Pupils press a wooden finger ledge to work a wearable claw. The part of the ledge outside the lever plate needs a soft, non-slip top.

- Free area of the ledge, as (along the ledge, out from the kit's centreline) in mm: (−2, 31), (−1.5, 37), (5, 43), (15.5, 43), (18, 36.5), (18, 31). The lever plate's face is the edge at 31.
- The ledge on the other side of the kit is a mirror image.
- A finger presses with up to 15 N and shouldn't feel the board's edge.
- The finger moves the ledge by 20 to 30 mm and shouldn't lose noticeable travel in the padding.
- Pupils fit it without a glue pot. 6,000 a year, for indoor use.

Self-adhesive foam meets both the grip and the no-glue rule. It is 1 mm thick: the finger moves the ledge by a couple of centimetres, so even a fully crushed pad costs little travel.

The pad covers the whole free area, about 208 mm², so that no bare edge is left under the finger. 15 N then presses with 0.07 MPa. Its corners are rounded by 1.5 mm, because sharp foam corners lift first.

A steel-rule die cuts the outline in one stroke and costs little at 6,000 a year. One die serves both hands of the part: for the mirrored ledge the sheet is cut with its adhesive side the other way up.

The part in build123d (millimetres):

```python
"""Outer finger pad."""

from math import cos, radians, sin, tan
from build123d import *

T = 2.5
END_PLAY = 0.25  # on each side of a turning plate
CHEEK_Y = 20.75
LEVER_Y = CHEEK_Y + 3 * T + END_PLAY
LEDGE_REAR = 18
LEDGE_Y = 43
LEDGE_OUTER = [(-2, LEVER_Y + T), (-1.5, 37), (5, LEDGE_Y), (15.5, LEDGE_Y), (LEDGE_REAR, 36.5)]
FINGER_PAD_T = 1


def rounded(points, radius=0, closed=True):
    """Lines through the points with an arc at each corner; a point is (place, radius), or (place, None) for the common radius."""
    corners = []
    for k, (p, r) in enumerate(points):
        before, after = points[k - 1][0] - p, points[(k + 1) % len(points)][0] - p
        r, half = radius if r is None else r, radians(before.get_angle(after)) / 2
        if not r or half > radians(89) or not closed and k in (0, len(points) - 1):
            corners.append((p, None, p))
            continue
        run = min(r / tan(half), 0.48 * before.length, 0.48 * after.length)
        a, b = before.normalized(), after.normalized()
        corners.append((p + a * run, p + (a + b).normalized() * run * (1 - sin(half)) / cos(half), p + b * run))
    edges = []
    for k, (start, middle, end) in enumerate(corners):
        if middle is not None:
            edges.append(Edge.make_three_point_arc(start, middle, end))
        if closed or k < len(corners) - 1:
            edges.append(Edge.make_line(end, corners[(k + 1) % len(corners)][0]))
    return Wire(edges)


class Outline(BaseSketchObject):
    """A polygon with rounded corners; a third number gives a corner its own radius."""

    def __init__(self, points, radius=0, mode=Mode.ADD):
        if sum(a[0] * b[1] - b[0] * a[1] for a, b in zip(points, [*points[1:], points[0]])) < 0:
            points = points[::-1]
        super().__init__(Face(rounded([(Vector(*p[:2]), p[2] if len(p) > 2 else None) for p in points], radius)), mode=mode)


with BuildPart() as part:
    with BuildSketch():
        Outline([*LEDGE_OUTER, (LEDGE_REAR, LEVER_Y + T)], 1.5)
    extrude(amount=FINGER_PAD_T)

result = part.part
```
